Stainless hinges are screwed to the painted aluminium edge of a boat's door. In salt water the hinge must not touch the aluminium, or the aluminium corrodes.

- The part lies between hinge leaf and door edge and sets them 2 mm apart, which fixes the hinge's axis.
- The door's edge is flat and 25 mm deep. The leaf is 38 mm high, with R2 corners at the back.
- Two M4 screws pass through, 13 mm behind the door's front edge, 11 mm above and below the leaf's middle.
- It is clamped for good, and a person leaning on the door loads each screw with about 670 N.
- Its edge can be seen beside black paint.
- Wet, sunny, up to 70 °C. Each door takes two, so 10,000 a year.

A flat spacer with two holes is best cut from sheet of the right thickness, so the pad is punched from 2 mm black polycarbonate on a steel-rule die.

Polycarbonate insulates, takes up very little water and stays stiff beyond 100 °C. PET sheet is punched the same way, but the kind that punches well is amorphous and softens at about 70 °C, as hot as this pad gets, so it would creep under the screws and let them slacken. Rubber would part the metals too, but it would give under the clamped screws and let the hinge axis move.

The outline is 25 × 38 mm. It covers the full depth of the door's edge and the full height of the leaf, so no steel can bridge to the aluminium at a rim. All four corners are rounded to R2; the back pair matches the leaf's.

The holes are 4.5 mm, which gives an M4 screw 0.25 mm all round. The screws locate the pad, and it needs no glue. They are stainless too and thread into the aluminium, so they still join it to the leaf electrically, and the pad alone does not end the risk of corrosion. Salt water must be kept from the threads: the screws have a sealing patch, and a smear of neutral-cure silicone sealant round each hole, under the pad, covers any bare metal at its mouth. Anti-corrosion paste won't do here, as the oil or solvent in many kinds can crack clamped polycarbonate.

The part in FreeCAD (millimetres):

```python
"""Hinge pad, punched from black polycarbonate sheet. Parts the stainless leaf from the door's aluminium edge.

x runs back from the door's front edge, y up from the leaf's middle, z out towards the leaf.
"""

import FreeCAD as App
import Part
from FreeCAD import Vector

DEPTH = 25
CLEAR_D = 4.5
ARM_T = 2
GASKET_GAP = 2
FACE_Y = -GASKET_GAP - ARM_T
HINGE_L = 38
PAD_T = 2
HINGE_Y = FACE_Y - 1
LEAF_R = 2
LEAF_HOLE_Y, LEAF_HOLE_ZS = 18, (-11, 11)  # back from the hinge pin's axis, which is at HINGE_Y; up and down from the leaf's middle

pad = Part.makeBox(DEPTH, HINGE_L, PAD_T, Vector(0, -HINGE_L / 2, 0))
corners = [e for e in pad.Edges if abs(e.Vertexes[0].Z - e.Vertexes[1].Z) > PAD_T / 2]
pad = pad.makeFillet(LEAF_R, corners)

holes = [
    Part.makeCylinder(CLEAR_D / 2, PAD_T, Vector(HINGE_Y + LEAF_HOLE_Y, z, 0))
    for z in LEAF_HOLE_ZS
]

result = pad.cut(holes)
Part.show(result)
```
